- A mower's cutting deck hangs from four of these, each on one link of the lifting gear.
- Datum: the deck's top surface, directly below the link's bolt.
- The bolt is M8, level, 25 mm above the datum, and must not shift in its hole.
- It clamps a bronze bush against this part's outboard face. The bush has a 26 mm collar that needs full support. The link turns on the bush, its middle 5.6 mm out from that face.
- The link leans rearward from the bolt, 24 to 36 degrees from upright as the deck moves.
- Load: 2.4 kN along the link, if the deck jams while being raised and the two links of that side share the pull.
- The part is welded to the deck. 1,200 a year, used outdoors.

The pull is not in line with the lug: the link runs beside it. With 8 mm plate the offset is 4 + 5.6 = 9.6 mm, and the upright share of the load, at most 2.19 kN when the link leans 24 degrees, bends the lug sideways with 21.0 N m. Across the hole 31 mm of width remains, so the stress is 21,000 / (31 × 8² / 6) = 64 MPa, plus 9 MPa of direct pull. S355 takes this easily.

The outline widens from a rounded top to a foot of 56 mm. The long foot faces the leaning pull and gives the weld length on the deck. The top stands 17 mm above the bolt, so the 26 mm collar rests wholly on steel.

The blank is laser-cut. The hole is drilled afterwards to 8.2 mm, closer than a usual clearance hole, because the bolt has to stay put when the load changes direction.

The model, in CadQuery:

```python
"""Deck lug, drawn lying flat: the origin is on the bolt's axis, 25 mm above the deck, and Y points up from the deck."""

import cadquery as cq

PLATE = 8
DECK_TOP = 220
LUG_Z = 245
PIN_BORE = 8.2

base = DECK_TOP - LUG_Z
lug = (
    cq.Workplane("XY")
    .polyline([(-28, base), (28, base), (14, 17), (-14, 17)])
    .close()
    .moveTo(0, 0)
    .circle(PIN_BORE / 2)
    .extrude(PLATE)
    .edges("|Z and >Y")
    .fillet(13)
)

result = lug
```
